Ninety of these sheets make the 45 mm stator core of an eight-pole servo motor, 270,000 sheets a year. The core sits tight in an aluminium bore of 72 K7 (71.979 to 72.009 mm) that reaches about 95 °C, and a rotor of 42 mm turns inside it at up to 5,000 rpm. Twelve coils of 0.63 mm wire are wound by needle, each on its own tooth. Measured from the axis, a 3 mm pin reaches in to 33 mm, 9 mm off the centre line, and must be able to take the peak torque of 5.7 N m. Plastic end pieces locate by 1.7 mm pegs at 33.3 mm radius on the four diagonals.

Eight poles at 5,000 rpm reverse the flux at 333 Hz, so the core is built of 0.5 mm M400-50A. The quantity pays for a progressive die, and varnish on the strip bonds the stack.

The outside is 72.1 mm, held between 72.07 and 72.16, which makes it at least 0.06 mm tight. Aluminium outgrows steel by 0.0008 mm per degree here, so that fit lasts to about 96 °C. Beyond it the pin holds: its notch is 3.1 mm wide and lies behind a tooth, where the rim is deepest.

A 43 mm bore leaves a 0.5 mm gap to the rotor. The teeth are 6 mm wide, and the rim is 3.4 mm deep behind the middle of each slot. Slot mouths of 2.2 mm let the wire in. Four 2 mm holes take the pegs with 0.3 mm of play.

The part in build123d (millimetres):

```python
"""Stator sheet."""

import math
from build123d import *

FRAME_W = 78
STATOR_D = 72
PIN_Z = 9
PIN_D = 3
PIN_L = 6
PIN_PLAY = 0.1
PIN_NOTCH_R = 0.4
TEETH = 12
SHEET_T = 0.5
STATOR_BORE = 43
SHRINK = 0.1
TOOTH_W = 6
TOOTH_ROOT = 31.5
TOOTH_NECK = 23.4
TOOTH_TIP = 22.2
SLOT_MOUTH = 2.2
PEG_R = 33.3
PEG_D = 2
HALF_SLOT = 180 / TEETH


def tan(angle):
    return math.tan(math.radians(angle))


def polar(r, angle):
    return r * math.cos(math.radians(angle)), r * math.sin(math.radians(angle))


def turned(point, angle):
    x, y = point
    return polar(math.hypot(x, y), math.degrees(math.atan2(y, x)) + angle)


TOOTH_ANGLES = [HALF_SLOT * (2 * k + 1) for k in range(TEETH)]
PEGS = [polar(PEG_R, a) for a in TOOTH_ANGLES[1::3]]


def circles(d, places, z=0):
    with BuildSketch(Plane.XY.offset(z)) as faces:
        with Locations(*places):
            Circle(d / 2)
    return faces.sketch


def slot_side(inset=0.0):
    """Half a slot about +X, from the tooth's tip to the slot's bottom corner; inset, 0 here, would move the slot's walls inward."""
    root, flank = TOOTH_ROOT - inset, -TOOTH_W / 2 - inset
    tip = TOOTH_TIP * tan(HALF_SLOT) - SLOT_MOUTH / 2 / math.cos(math.radians(HALF_SLOT))
    points = [(TOOTH_TIP + 1.2 * inset, -tip), (TOOTH_NECK + 0.5 * inset, flank), (root, flank), (root, -root * tan(HALF_SLOT))]
    return [turned(p, HALF_SLOT) for p in points]


def mirrored(points):
    return [(x, -y) for x, y in points[::-1]]


SLOT = [(STATOR_BORE / 2 - 1, SLOT_MOUTH / 2), *slot_side()]
SLOT = (SLOT + mirrored(SLOT)[1:])[::-1]
PIN_NOTCH_X, PIN_NOTCH_W = FRAME_W / 2 - PIN_L - PIN_PLAY, PIN_D + PIN_PLAY


def core_outline(d, bore, notches):
    """Yoke and teeth; a notch in the rim, behind a tooth, slides over the frame's pin."""
    with BuildSketch() as outline:
        Circle(d / 2)
        Circle(bore / 2, mode=Mode.SUBTRACT)
        with PolarLocations(0, TEETH):
            Polygon(*SLOT, align=None, mode=Mode.SUBTRACT)
        with Locations(*[(PIN_NOTCH_X, across) for across in notches]):
            RectangleRounded(PIN_L, PIN_NOTCH_W, PIN_NOTCH_R, align=(Align.MIN, Align.CENTER), mode=Mode.SUBTRACT)
    return outline.sketch


with BuildPart() as sheet:
    extrude(core_outline(STATOR_D + SHRINK, STATOR_BORE, [PIN_Z]), SHEET_T)
    extrude(circles(PEG_D, PEGS), SHEET_T, mode=Mode.SUBTRACT)

result = sheet.part
```
